A breaker in the end of a home battery sits in a recess that needs a door: the user must see the breaker's position through it, open it by hand beyond 100°, and trust it to keep out water jets when shut. With the recess's middle as origin and z outward from its mounting face, the door shuts on a rim 75 x 55 mm at z = 8.1 through a 3 mm sponge ring squeezed to about 2 mm, turns on a 2 mm pin at y = 35, z = 12 held by cheeks whose inner faces are at x = ±26.4, and is caught by a springy hook 12 mm wide and 1.2 mm thick at y = -36, with its barb at z = 12.5. The surrounding window spans x = ±43 and y = -54 to 40, its outer face is at z = 15.5, and 50,000 doors are needed a year.

Clear polycarbonate shows the breaker and survives knocks, and moulding makes plate, hinge and skirt in one piece.

The plate is 80 x 72 mm and 2.5 mm thick, with its inner face at z = 10. The sponge then has 1.9 mm left, or 2 mm once the hinge's play is taken up: a squeeze of 33 to 37%.

The sponge pushes all round but the door is held only at top and bottom, so it wants to bow. A skirt 6 mm deep on three sides stiffens it and also covers the joint from spray. The hinge side has no skirt, which would strike the recess's rim as the door opens.

Two knuckles, 8 mm wide and 6 mm across, stand at x = ±22 between the cheeks. Their 2.2 mm bores turn freely on the pin, and they end at z = 15, behind the window's face.

The hook passes through a slot of 13.5 x 3.2 mm, and its barb holds the slot's lower edge. Below the door's edge, 12.5 mm of the window is free for a finger.

The model, in CadQuery:

```python
"""Flap."""

import cadquery as cq

DRAFT = 1
RIB = 1.8
SPONGE_SET = 2
BREAKER_WELL = (70, 50, 5)
BREAKER_RIM = 8.1
FLAP = (80, 72, 4)
FLAP_Y = -5.5
FLAP_T = 2.5
FLAP_SKIRT = 6
HINGE_Y = 35
HINGE_Z = 12
HINGE_PIN = 2
HINGE_BORE = 2.2
HINGE_L = 60
KNUCKLE_X = 22
KNUCKLE_W = 8
KNUCKLE_D = 6
CATCH_Y = -36.5
CATCH_W = 12
CATCH_T = 1.2
FLAP_Z = BREAKER_RIM + SPONGE_SET - (HINGE_BORE - HINGE_PIN) / 2  # the seal takes up the hinge's play


def oblong(w, h, r, grow=0):
    return cq.Sketch().rect(w + 2 * grow, h + 2 * grow).vertices().fillet(r + grow)


top, hem = FLAP_Z + FLAP_T, FLAP_Z - FLAP_SKIRT

plate = cq.Workplane("XY", origin=(0, FLAP_Y, FLAP_Z)).placeSketch(oblong(*FLAP)).extrude(FLAP_T)
skirt = (
    cq.Workplane("XY", origin=(0, FLAP_Y, FLAP_Z))
    .workplane(invert=True)
    .placeSketch(oblong(*FLAP))
    .extrude(FLAP_SKIRT, taper=DRAFT)
)
inside = (
    cq.Workplane("XY", origin=(0, FLAP_Y, hem))
    .placeSketch(oblong(*FLAP, -RIB))
    .extrude(FLAP_SKIRT, taper=DRAFT)
)
hinge_side = (
    cq.Workplane("XY", origin=(0, HINGE_Y, hem))
    .rect(2 * FLAP[0], 2 * HINGE_Y - BREAKER_WELL[1])
    .extrude(FLAP_SKIRT, taper=DRAFT)
)
flap = plate.union(skirt).cut(inside).cut(hinge_side)

for x in (-KNUCKLE_X, KNUCKLE_X):
    arm = (
        cq.Workplane("XY", origin=(x, HINGE_Y - KNUCKLE_D / 2, FLAP_Z))
        .rect(KNUCKLE_W, KNUCKLE_D)
        .extrude(FLAP_T)
    )
    knuckle = (
        cq.Workplane("YZ", origin=(x - KNUCKLE_W / 2, HINGE_Y, HINGE_Z))
        .circle(KNUCKLE_D / 2)
        .extrude(KNUCKLE_W)
    )
    flap = flap.union(arm).union(knuckle)

bore = (
    cq.Workplane("YZ", origin=(0, HINGE_Y, HINGE_Z))
    .circle(HINGE_BORE / 2)
    .extrude(HINGE_L, both=True)
)
catch_slot = (
    cq.Workplane("XY", origin=(0, CATCH_Y + CATCH_T / 2 + 0.85, FLAP_Z))
    .placeSketch(oblong(CATCH_W + 1.5, CATCH_T + 2, 0.5))
    .extrude(FLAP_T)
)

result = flap.cut(bore).cut(catch_slot)
```
